Design the plate that ties the tops of a front and a rear arm root on one side of a quadcopter; 200 a year. Sizes are from the aircraft's centre, as distance out, then distance fore and aft, the same at both ends.

Each arm root has M4 screws at (177, 208), (142, 249), (153, 187) and (117, 228). Bulkheads take M5 screws at (127, 84) and (145, 84) and an M4 at (102, 84). Upright walls 1.5 mm thick at 183 out and 1 mm thick at 84.5 out are to be joined to it. The shell needs M3 threads at (174, 115) and (174, 168), a cylinder stop, at the front only, at (101, 192) and (101, 208). The cylinder fills the middle out to 70 mm. An arm's lift pushes up to 1.5 kN into the plate. The same part must serve left and right.

One part for both sides means symmetry fore and aft, so every hole is repeated at both ends and the plate is simply turned round. It is flat and full of holes, which suits laser-cut 6061 sheet, 2 mm thick.

The plate runs from 80 to 187 mm out and is 512 mm long, with its ends cut to the arm roots. Rows of slots take the walls' tabs, so bonding closes a box below. The M3 points are 4.2 mm holes for clinch nuts, because 2 mm of sheet is too thin for a good thread.

Lift compresses this deck, so it has no window between the bulkheads. Beyond them, one 46 x 60 mm window at each end saves weight. It leaves a strip 15 mm wide on the cylinder's side and one of 46 mm outside. The arm pushes in at 41 degrees to the cross axis, so it also bends the plate toward the cylinder. Suppose that the plate takes this alone, without the walls' help. At the window's end by the bulkhead, the push passes 95 mm from the middle of the outer strip, and the inner strip's middle is 76.5 mm from it: 1,500 x 95 / 76.5 = 1,860 N in the inner strip. Less a slot, that strip is 13.5 x 2 mm: 1,860 / 27 = 69 MPa. Its own bending beside the window adds about 40 MPa. The sum, about 110 MPa, is under half of the 240 MPa at which 6061-T6 yields. So thin a strip could also buckle, but the inner wall, though it takes no share of the push here, holds it flat at bonded tabs 45 mm apart. Even if the strip could turn freely at the tabs, it would buckle only at 9.87 x 69,000 x 2² / (12 x 45²) = 112 MPa, against the 69 MPa that compress it. So the windows can stay.

The part in CadQuery (millimetres):

```python
"""Upper deck."""

import math
import cadquery as cq

CLEAR = {3: 3.4, 4: 4.5, 5: 5.5, 6: 6.6}
CLINCH_HOLE = 4.2  # M3 clinch nuts
ARM_Z, ARM_ANGLE = 438, 41  # height of the arm axes; their angle to the cross axis
ARM_ORIGIN = (163, 232)  # where an arm's axis leaves its root block
FRAME_H, DECK_T = 50, 2
DECK_TOP = ARM_Z - FRAME_H / 2
DECK_Z = DECK_TOP - DECK_T
FRAME_HALF_W, BAY_HALF_W = 187, 80
UPPER_DECK_WINDOWS = [(118, 137, 46, 60), (118, -137, 46, 60)]  # between the bulkheads it is whole, since the thrust compresses it
WINDOW_R = 8
SIDE_WALL_X = 182.5
SIDE_WALL_T = 1.5
SIDE_TABS, TAB_L, TAB_PLAY, LEAST_SLOT = (-180, -120, -40, 40, 120, 180), 16, 0.2, 1.5
WEB_X, WEB_T, WEB_END = 84, 1, 213  # with the decks and a side wall, the webs close a torsion box on each side of the cylinder
WEB_TABS, END_WEB_TABS = (-62, 0, 62), (105, 150, 195)
BLOCK_HALF_W = 32
BLOCK_SCREWS = [(x, y) for x in (-5, -37) for y in (-27, 27)]
BULKHEAD_Y = 84
SKID_X = 286
SKID_Z = 21
LEG_SPLAY = 21
LEG_TOP_X = SKID_X - (DECK_Z - SKID_Z) * math.tan(math.radians(LEG_SPLAY))
SOCKET_BOLT_X = 9
LIP_SCREW_X, LIP_SCREW_Y = 174, (-168, -115, 115, 168)
STRAP_SCREW_X = 102
BOW_SCREW_X = 101
BOW_SCREW_Y = (192, 208)


def arm_point(along, across):
    """Plan position of a point on the front right root block."""
    c, s = math.cos(math.radians(ARM_ANGLE)), math.sin(math.radians(ARM_ANGLE))
    return (ARM_ORIGIN[0] + along * c - across * s, ARM_ORIGIN[1] + along * s + across * c)


FRAME_CORNER = (FRAME_HALF_W, ARM_ORIGIN[1] - (FRAME_HALF_W - ARM_ORIGIN[0]) / math.tan(math.radians(ARM_ANGLE)))
BLOCK_HOLES = [arm_point(*point) for point in BLOCK_SCREWS]
SOCKET_BOLTS = [LEG_TOP_X - SOCKET_BOLT_X, LEG_TOP_X + SOCKET_BOLT_X]


def wall_slots(deck):
    """For the tabs of the side walls and webs, which are bonded in."""
    for x, t, tabs in ((SIDE_WALL_X, SIDE_WALL_T, SIDE_TABS), (WEB_X, WEB_T, (*WEB_TABS, *END_WEB_TABS, *[-y for y in END_WEB_TABS]))):
        slots = (
            cq.Workplane("XY")
            .pushPoints([(x + t / 2, y) for y in tabs])
            .rect(max(t + TAB_PLAY, LEAST_SLOT), TAB_L + TAB_PLAY)
            .extrude(DECK_T)
        )
        deck = deck.cut(slots)
    return deck


front = [FRAME_CORNER, arm_point(0, BLOCK_HALF_W), arm_point(BLOCK_SCREWS[-1][0] - 7, BLOCK_HALF_W), (BAY_HALF_W, WEB_END + 2)]
deck = cq.Workplane("XY").polyline([*front, *[(x, -y) for x, y in reversed(front)]]).close().extrude(DECK_T)

for x, y, width, length in UPPER_DECK_WINDOWS:
    window = cq.Workplane("XY", origin=(x, y, 0)).rect(width, length).extrude(DECK_T).edges("|Z").fillet(WINDOW_R)
    deck = deck.cut(window)

deck = wall_slots(deck)

for d, points in (
    (CLEAR[4], [(x, end * y) for end in (1, -1) for x, y in [*BLOCK_HOLES, (STRAP_SCREW_X, BULKHEAD_Y)]]),
    (CLEAR[5], [(x, end * BULKHEAD_Y) for end in (1, -1) for x in SOCKET_BOLTS]),
    (CLINCH_HOLE, [*[(LIP_SCREW_X, y) for y in LIP_SCREW_Y], *[(BOW_SCREW_X, end * y) for y in BOW_SCREW_Y for end in (1, -1)]]),
):
    deck = deck.cut(cq.Workplane("XY").pushPoints(points).circle(d / 2).extrude(DECK_T))

result = deck
```
